Two 17 × 40 × 12 angular contact bearings, back to back, carry a gearbox's input shaft, and this block holds them on the gearbox plate. Zero is the plate's surface. The plate has a guide 44 mm wide, 46 mm long and 9 mm deep, with corners of 6.5 mm radius, and four M4 threads on a 48 mm square, the deepest useful point 6 mm in. The bearings end 3.5 mm inside the guide and are clamped there by a cover with four M3 screws on a 33 mm square. On the other side, 18 mm out, comes a 60 mm square motor adapter with a 49 mm bore and four M4 screws on 51 × 31 mm. The block must slide by 0.4 mm each way to set the gear mesh, without turning, and then stand 250 N of push from the teeth along its travel and 660 N across it. An M3 screw in the guide's end wall away from the gear, 3 mm below the plate's surface, bears on the block, feeds it into mesh and stays as its stop. Yearly number: 800.

The mesh is set by moving the whole shaft, so the block needs guide faces parallel to its travel. A spigot 43.8 mm square and 4.5 mm high does this, with 0.1 mm of play on each side. The four screw holes are 4.8 mm wide and give the M4 screws the 0.4 mm of travel each way. Their heads sink 12 mm deep, under the adapter, so 12 mm screws suffice. Set at 2.4 N m, each presses with about 2.4 / (0.2 × 0.004) = 3000 N; at a friction of 0.1 the four hold 1200 N, against 710 N from both pushes of the teeth together, so the block doesn't shift sideways in its play.

Both bearings share one bore of 39.995 mm, lightly tight, open towards the gears, with a 35 mm shoulder at the far end. One bore keeps them in line, and it is milled in the same set-up as the spigot.

On the motor side a 48.98 mm pilot centres the adapter. 6061-T6 from square bar is light and strong enough for these forces; the block is anodised.

CAD program (FreeCAD, mm):

```python
"""Input housing. Its axis is Z, with +Z into the plate; the plate's surface, the brief's zero, is at z = 0.5."""

import math
import FreeCAD as App
import Part
from FreeCAD import Vector

EDGE = 0.3  # broken edges
LEAD = 0.5  # lead-in chamfers
SLIP = 0.02  # off the shaft of a sliding pilot
THREADS = {2.5: (0.45, 2.05), 3: (0.5, 2.5), 4: (0.7, 3.3), 5: (0.8, 4.2)}  # size: pitch, tap drill
SCREW = 4  # ISO 4762 M4, class 12.9
SCREW_SINK = 8
SHORT_SCREW = 12
DRILL_POINT = 118
Z_FACE = 0.5
Z_FLOOR = 6.5
GUIDE_W = 44
GUIDE_R = 6.5
GUIDE_PLAY = 0.2  # across it
BLOCK, BLOCK_R = 60, 5
Z_JOINT = -17.5
SPIGOT_W, Z_SPIGOT = GUIDE_W - GUIDE_PLAY, 5  # square, so that the guide clocks the block
CHAMBER_D, Z_PILOT = 49, -22  # the adapter's bore and the pilot that enters it
BLOCK_SCREW_PITCH, BLOCK_SCREW_CLEAR = 48, 4.8  # wide holes for setting the mesh
Z_BLOCK_SCREW = Z_FLOOR - SHORT_SCREW
BLOCK_THREAD_DEPTH = 9
BALL_OD = 40
BLOCK_FIT = 0.005
BALL_OUTER_SHOULDER = 35
Z_REAR = -20
COVER_THREAD = 3
COVER_SCREW_PITCH = 33
COVER_THREAD_DEPTH = 7.5
ADAPTER_SCREW_X = 51
ADAPTER_SCREW_Y = 31


def turned(points):
    """A solid of revolution about Z from a half section through points (radius, z)."""
    section = Part.makePolygon([Vector(r, 0, z) for r, z in points + points[:1]])
    return Part.Face(section).revolve(Vector(0, 0, 0), Vector(0, 0, 1), 360)


def rounded_block(width, radius, z_low, z_high):
    """A square block centred on Z, with rounded upright edges."""
    box = Part.makeBox(width, width, z_high - z_low, Vector(-width / 2, -width / 2, z_low))
    return box.makeFillet(radius, [e for e in box.Edges if e.BoundBox.ZLength > 1])


def edges_at(shape, *heights):
    """The edges that lie level at the given heights."""
    return [e for e in shape.Edges if any(abs(e.CenterOfMass.z - z) < 0.001 for z in heights)]


def grid(x_pitch, y_pitch, z):
    """Four points at height z, centred on the axis."""
    return [Vector(x * x_pitch / 2, y * y_pitch / 2, z) for x in (-1, 1) for y in (-1, 1)]


def point_length(d):
    return d / 2 / math.tan(math.radians(DRILL_POINT / 2))


def drill_depth(size, thread_depth):
    """Full depth of the tap drill under a blind thread."""
    return thread_depth + 3 * THREADS[size][0]


def tapped_hole(size, depth):
    """A tapped hole down from z = 0: chamfered mouth, size to depth, and the drilled hole under it."""
    drill = THREADS[size][1]
    drilled = drill_depth(size, depth)
    tip = drilled + point_length(drill)
    return turned([(0, 0), (size / 2 + EDGE, 0), (size / 2, -EDGE), (size / 2, -depth), (drill / 2, -depth), (drill / 2, -drilled), (0, -tip)])


seat, shoulder, pilot = (BALL_OD - BLOCK_FIT) / 2, BALL_OUTER_SHOULDER / 2, (CHAMBER_D - SLIP) / 2

block = rounded_block(BLOCK, BLOCK_R, Z_JOINT, Z_FACE)
block = block.makeChamfer(EDGE, edges_at(block, Z_JOINT, Z_FACE))

# Spigot for the guide, and pilot for the adapter
spigot = rounded_block(SPIGOT_W, GUIDE_R, Z_FACE, Z_SPIGOT)
spigot = spigot.makeChamfer(EDGE, edges_at(spigot, Z_SPIGOT))
adapter_pilot = turned([(0, Z_PILOT), (pilot - LEAD, Z_PILOT), (pilot, Z_PILOT + LEAD), (pilot, Z_JOINT), (0, Z_JOINT)])
block = block.fuse([spigot, adapter_pilot]).removeSplitter()

# One seat for both bearings, open towards the pinion, and the threads for its cover
cuts = [turned([(0, Z_PILOT), (shoulder, Z_PILOT), (shoulder, Z_REAR), (seat, Z_REAR), (seat, Z_SPIGOT - EDGE), (seat + EDGE, Z_SPIGOT), (0, Z_SPIGOT)])]
cover_hole = tapped_hole(COVER_THREAD, COVER_THREAD_DEPTH)
cuts += [cover_hole.translated(p) for p in grid(COVER_SCREW_PITCH, COVER_SCREW_PITCH, Z_SPIGOT)]

for p in grid(BLOCK_SCREW_PITCH, BLOCK_SCREW_PITCH, Z_JOINT):
    clearance = Part.makeCylinder(BLOCK_SCREW_CLEAR / 2, Z_FACE - Z_JOINT, p)
    sink = Part.makeCylinder(SCREW_SINK / 2, Z_BLOCK_SCREW - Z_JOINT, p)
    cuts.append(clearance.fuse(sink))
adapter_hole = tapped_hole(SCREW, BLOCK_THREAD_DEPTH).rotated(Vector(0, 0, 0), Vector(1, 0, 0), 180)
cuts += [adapter_hole.translated(p) for p in grid(ADAPTER_SCREW_X, ADAPTER_SCREW_Y, Z_JOINT)]

result = block.cut(cuts)
Part.show(result)
```
